This bracket hangs the right leg of a 1.6 kg robot from the servo that turns it about the vertical. One a year.

Datum: the vertical axis, at the downward face of that servo's horn.

- Horn: 8 mm boss, 1.5 mm high; M2 threads on a 12 mm circle. A thrust ring, 31 mm across, lies round it and needs backing wherever possible.
- Leg servo, below: its axis runs fore and aft, 10 mm outward and 20 mm down. Its two hub faces are 39 mm apart, centred 9 mm forward. Each has an 8 mm boss and holes every 45° on a 12 mm circle.
- Its case reaches 30.5 mm inward and 10.5 mm outward, above and below the axis. It rolls 15° with the inner end rising, and 70° the other way.

The finished leg is offered up from below and outside. Standing on one leg puts 0.75 N m on the leg servo's axis; stall is 1.37 N m.

Most of the robot's weight rests on this fork at every second step, so it is 3 mm aluminium 5052-H32, laser-cut, folded and drilled in a jig. Two cheeks, 39 mm apart, hold the leg servo at both ends. Their slots open at 45°, down and outward, the way the leg comes in. With five screws at 6 mm radius, stall puts 1.37 / (5 × 0.006) = 46 N on each.

The web carries a round lobe on its inner side that backs the thrust ring. The rear cheek stops 12 mm inward of the leg axis to leave room for it.

The lobe is in the way of the rolling case. At 15° the case's top reaches 17.7 mm above its axis at the lobe's edge, but the web's underside is at 17 mm. So beyond 12 mm from the vertical axis the lobe is milled 1.2 mm thinner, which leaves 0.5 mm at its edge and 0.2 mm just before the step.

The model, in CadQuery:

```python
"""Right hip fork, mirrored from the left one. Its origin is the brief's datum, with x rearward, y inward and z down."""

import math
import cadquery as cq

THICK = 3
M2_CORE = 1.6
M2_CLEAR = 2.2
MARK_D, MARK_IN = 1.4, 3  # small holes on the line of a bend, this far from its ends
SERVO_H = 30.5
HUB_H = 4.25
BOSS_D = 8
HUB_R = 6  # radius of the ring of M2 holes in each of the servos' hubs
RING_D = 31
FACE = SERVO_H / 2
HUB_FACE = FACE + HUB_H  # half the gap between the cheeks
SLOT_W = BOSS_D + 0.25  # a cheek's slot slides over the pilot
SLOT_LEAD = 0.6  # lead-in at the slot's mouth
FORK_REACH = 17
CHEEK_END = 3
HIP_OUT, HIP_FORWARD = 10, 9  # the hip roll servo's output from the yaw axis
HIP_FORK_IN, HIP_FORK_OUT = 21, 5.5  # edges of the hip fork from the roll axis
HIP_FORK_HOLE = (10, 9)  # a small hole in the front cheek, inward and up from the roll axis
HIP_REAR_IN, LOBE_RELIEF = 12, (12, 1.2)  # the rear cheek leaves the web a lobe that backs the ring; from there on and so deep it clears the rolling servo


def sin(degrees):
    return math.sin(math.radians(degrees))


def cos(degrees):
    return math.cos(math.radians(degrees))


def ring(*angles):
    return [(HUB_R * cos(a), HUB_R * sin(a)) for a in angles]


HORN_SQUARE = ring(45, 135, 225, 315)


def bend(x, side, inside):
    """A quarter bend from the web's edge at x toward side, with a small hole near each end."""
    r_in, r_out = THICK, 2 * THICK
    body = (
        cq.Workplane("XZ", origin=(x, HIP_OUT + HIP_FORK_OUT, r_out))
        .moveTo(0, -r_out)
        .threePointArc((side * r_out * cos(45), -r_out * sin(45)), (side * r_out, 0))
        .lineTo(side * r_in, 0)
        .threePointArc((side * r_in * cos(45), -r_in * sin(45)), (0, -r_in))
        .close()
        .extrude(inside + HIP_FORK_OUT)
    )
    marks = (
        cq.Workplane(cq.Plane(origin=(x, HIP_OUT, r_out), xDir=(0, 1, 0), normal=(side, 0, -1)))
        .pushPoints([(MARK_IN - inside, 0), (HIP_FORK_OUT - MARK_IN, 0)])
        .circle(MARK_D / 2)
        .extrude(r_out + 0.1)
    )
    return body.cut(marks)


def cheek(inside, heel):
    """A cheek with the slot for a hub's pilot, which opens down and outward. Its origin is on the roll axis."""
    rise, toe, end = FORK_REACH - THICK, 9.5, CHEEK_END  # the cheek's end is square to the slot
    corners = [
        (-inside, -rise, 0),
        (HIP_FORK_OUT, -rise, 0),
        (HIP_FORK_OUT, -8, 3),
        ((end + toe) * cos(45), (end - toe) * cos(45), 2),
        ((end - toe) * cos(45), (end + toe) * cos(45), 2),
        (-inside, heel, 3),
    ]
    body = cq.Workplane("YZ").polyline([c[:2] for c in corners]).close().extrude(THICK)
    for y, z, r in corners:
        if r:
            body = body.edges("|X").edges(cq.selectors.NearestToPointSelector((THICK / 2, y, z))).fillet(r)

    w = SLOT_W / 2
    slot = (
        cq.Workplane("YZ")
        .moveTo(-w, 0)
        .threePointArc((0, -w), (w, 0))
        .lineTo(w, end - SLOT_LEAD)
        .lineTo(w + 3, end - SLOT_LEAD + 3)
        .lineTo(-w - 3, end - SLOT_LEAD + 3)
        .lineTo(-w, end - SLOT_LEAD)
        .close()
        .extrude(THICK)
        .rotate((0, 0, 0), (1, 0, 0), -45)
    )
    holes = cq.Workplane("YZ").pushPoints(ring(*range(135, 316, 45))).circle(M2_CLEAR / 2).extrude(THICK)
    return body.cut(slot).cut(holes)


def make_left_hip_fork():
    """The left one as folded. Its origin is on the yaw axis, x rearward, y outward, z down; the slots open down and outward."""
    flat = HUB_FACE - THICK
    front, rear = -flat - HIP_FORWARD, flat - HIP_FORWARD
    inner, outer, relief = HIP_OUT - HIP_FORK_IN, HIP_OUT + HIP_FORK_OUT, HIP_OUT - HIP_REAR_IN
    ring_r = RING_D / 2
    lobe_top = relief - THICK

    # web, with the lobe and a round relief at the end of the rear bend
    fork = (
        cq.Workplane("XY")
        .moveTo(rear, lobe_top)
        .lineTo(math.sqrt(ring_r**2 - lobe_top**2), lobe_top)
        .threePointArc((0, -ring_r), (-math.sqrt(ring_r**2 - inner**2), inner))
        .lineTo(front, inner)
        .lineTo(front, outer)
        .lineTo(rear, outer)
        .lineTo(rear, relief)
        .threePointArc((rear - THICK / 2, relief - THICK / 2), (rear, lobe_top))
        .close()
        .extrude(THICK)
        .edges("|Z")
        .edges(">X")
        .fillet(1.5)
    )
    fork = fork.cut(cq.Workplane("XY").circle(SLOT_W / 2).extrude(THICK))
    fork = fork.cut(cq.Workplane("XY").pushPoints(HORN_SQUARE).circle(M2_CLEAR / 2).extrude(THICK))
    fork = fork.cut(
        cq.Workplane("XY")
        .box(RING_D, RING_D, LOBE_RELIEF[1], centered=(True, False, False))
        .translate((0, -LOBE_RELIEF[0] - RING_D, THICK - LOBE_RELIEF[1]))
    )

    roll_z = FORK_REACH + THICK
    rear_cheek = cheek(HIP_REAR_IN, 0).translate((rear + THICK, HIP_OUT, roll_z))
    front_cheek = (
        cheek(HIP_FORK_IN, -10)
        .cut(
            cq.Workplane("YZ")
            .center(-HIP_FORK_HOLE[0], -HIP_FORK_HOLE[1])
            .circle(M2_CORE / 2)
            .extrude(THICK)
        )
        .translate((front - 2 * THICK, HIP_OUT, roll_z))
    )
    return (
        fork.union(bend(rear, 1, HIP_REAR_IN))
        .union(rear_cheek)
        .union(bend(front, -1, HIP_FORK_IN))
        .union(front_cheek)
    )


result = make_left_hip_fork().mirror("XZ")
```
